Design the piece that joins our robot arm to the customer's pedestal. Datum: the arm's swing axis.

The arm's cast foot is 500 mm square with cut corners. Eight M20 screws come down through it at (±205, ±150) and (±150, ±205) mm, each reaching 28 mm below the foot. Two 10 mm pins, 20 mm long and half sunk, locate it at (±235, 0).

The pedestal top is 850 mm across and has M16 threads at (±290, ±28), (±266, 0) and (0, ±320), with a drain in the middle.

At peak the drives tilt the arm with 9.4 kN m in any direction and twist it with 4.9 kN m. Rinse water splashes everything. We need 300 a year.

The screws reach 28 mm down, so a plate 30 mm thick gives them 1.4 diameters of thread without nuts underneath. It is a disc of 750 mm, which covers the outermost bolts at 320 mm and stays inside the pedestal top.

The worst bolt is the single one at (0, 320). Tilt loads it with 9.4 kN m × 320 / 207,900 mm² = 14.5 kN. Its lever to the row of M20 screws is 115 mm. Over some 230 mm of plate that bends the steel with about 50 MPa, so S235 is enough.

A flat disc needs no mould: it is plasma cut, then drilled, reamed and tapped in one setting, so that both hole patterns agree. The pedestal holes are 18 mm, and one more in the centre lets water into the drain. The pin holes are blind, 12 mm deep. The upper rim has a 1 mm chamfer, and paint keeps off rust.

The part in CadQuery (millimetres):

```python
"""Plate."""

import math
import cadquery as cq

PLATE_D, PLATE_T = 750, 30
POINT = math.tan(math.radians(20))  # height of a 140 degree drill point, a radius
DOWEL_L = {6: 16, 8: 16, 10: 20}  # ISO 2338


def grid(x, y):
    return (x, y), (-x, y), (-x, -y), (x, -y)


def dowel_holes(spots, d):
    """Blind, for half a dowel and the reamer's lead."""
    r, depth = d / 2, DOWEL_L[d] / 2 + 2
    hole = (
        cq.Workplane("XZ")
        .polyline([(0, -depth - r * POINT), (r, -depth), (r, 0), (0, 0)])
        .close()
        .revolve(360, (0, 0), (0, 1))
    )
    return [hole.translate((x, y, PLATE_T)) for x, y in spots]


ANCHORS = grid(205, 150) + grid(150, 205)
PLATE_EDGE = 1  # chamfer on its rim
PLATE_HOLES = grid(290, 28) + ((266, 0), (-266, 0), (0, 320), (0, -320))
PLATE_DOWELS = dowel_holes([(235, 0), (-235, 0)], 10)

plate = (
    cq.Workplane("XY")
    .circle(PLATE_D / 2)
    .extrude(PLATE_T)
    .faces(">Z")
    .edges()
    .chamfer(PLATE_EDGE)
)

# base screws
plate = (
    plate.copyWorkplane(cq.Workplane("XY", origin=(0, 0, PLATE_T)))
    .pushPoints(ANCHORS)
    .hole(20)
)

# pedestal bolts and drain
plate = (
    plate.copyWorkplane(cq.Workplane("XY", origin=(0, 0, PLATE_T)))
    .pushPoints([*PLATE_HOLES, (0, 0)])
    .hole(18)
)

# locating dowels
for dowel in PLATE_DOWELS:
    plate = plate.cut(dowel)

result = plate
```
